Holds a 3D camera under the tool plate of a robot arm. The camera's view must stay where it was calibrated.

Datum: underside of the tool plate and the camera's vertical centreline on its mounting face.

- Camera: 58 mm wide, 160 tall, 0.57 kg, its top against the plate. Four M4 threads, 10 deep, at ±18 mm, 40 and 120 mm down.
- Tool plate: 6 mm thick, with two countersunk M4 holes at ±18 mm, 4 mm out from the camera's mounting face.
- The plate ends 10 mm out from that face; stay within its edge.
- Cables and people pass close by, so no screw heads may stand out.
- Load: three times the camera's weight, any direction.
- 50 a year.

The camera needs a stiff support, and all the screws lie in two planes at right angles. A single flat plate serves both: its face holds the camera, and its upper edge is screwed to the tool plate. With no bend there is no angle to drift from the calibration.

It is 8 mm thick, so the tool plate's holes, 4 mm out, meet the middle of the edge. The M4 threads there are 13 mm deep, with 2 mm of metal on each side. Three times the weight is 17 N; at 80 mm that is 1.3 N m, or about 170 N on each screw even if only the bracket's own edge takes the tilt.

The outline, 58 × 160 mm, matches the camera's mounting face and stays 2 mm inside the plate's edge. Four countersunk holes keep the heads below the surface. 6061 is light on the wrist and takes threads. The blank is laser-cut and chamfered, then drilled and tapped in a jig and anodised.

The arm swings the plate past people and cables, where square corners could cut a hand and sharp edges chafe a cable. So the two lower corners are rounded to 3 mm and the outline's edges chamfered by 0.5 mm. Only the upper face's edges stay plain: they lie against the tool plate, and the tilt needs the full 8 mm there.

The part in OpenSCAD (millimetres):

```openscad
// Camera bracket, as it hangs under the tool plate.
//
// The origin is on the tool flange's axis, at the plate's upper face, with z up. The brief's datum is at x = -73, y = 24, z = -6.

$fn = 96;

PLATE_T = 6;
CAMERA = [58, 48, 160];
CAMERA_X = -73;
BRACKET_T = 8;
BRACKET_SCREWS = 18;
CAMERA_SCREWS = [40, 120];
SCREW = 4;
CLEAR = 4.5;
SINK = 0.3;  // countersunk heads lie this far under the face
CORNER_R = 3;  // the lower corners' radius
EDGE = 0.5;  // the chamfer along the outline
BRACKET_Y = CAMERA[1] / 2 + BRACKET_T / 2;
eps = 0.01;

function sink_d(m) = 2.24 * m + 2 * SINK;

// A hole from the origin down
module drill(d, depth) {
    translate([0, 0, -depth])
        cylinder(d = d, h = depth + eps);
}

// Clearance hole for an ISO 10642 screw, from the origin down
module countersink(m, depth) {
    sink = (sink_d(m) - CLEAR) / 2;
    translate([0, 0, -depth - eps])
        cylinder(d = CLEAR, h = depth + eps);
    translate([0, 0, -sink])
        cylinder(r1 = CLEAR / 2, r2 = sink_d(m) / 2 + eps, h = sink + eps);
}

// The bracket's outline, drawn in at the sides and the bottom; its upper edge lies on y = 0
module outline(inset = 0) {
    hull() {
        for (side = [-1, 1])
            translate([side * (CAMERA[0] / 2 - CORNER_R), CORNER_R - CAMERA[2]])
                circle(r = CORNER_R - inset);
        translate([inset - CAMERA[0] / 2, -1])
            square([CAMERA[0] - 2 * inset, 1]);
    }
}

// Both broad faces are chamfered all round, except along the upper face, which lies against the tool plate
module plate() {
    hull() {
        linear_extrude(BRACKET_T)
            outline(EDGE);
        translate([0, 0, EDGE])
            linear_extrude(BRACKET_T - 2 * EDGE)
                outline();
    }
}

difference() {
    translate([CAMERA_X, CAMERA[1] / 2 + BRACKET_T, -PLATE_T])
        rotate([90, 0, 0])
            plate();

    for (x = [-BRACKET_SCREWS, BRACKET_SCREWS]) {
        translate([CAMERA_X + x, BRACKET_Y, -PLATE_T])
            drill(4, 13);
        for (z = CAMERA_SCREWS)
            translate([CAMERA_X + x, CAMERA[1] / 2 + BRACKET_T, -PLATE_T - z])
                rotate([-90, 0, 0])
                    countersink(SCREW, BRACKET_T);
    }
}
```
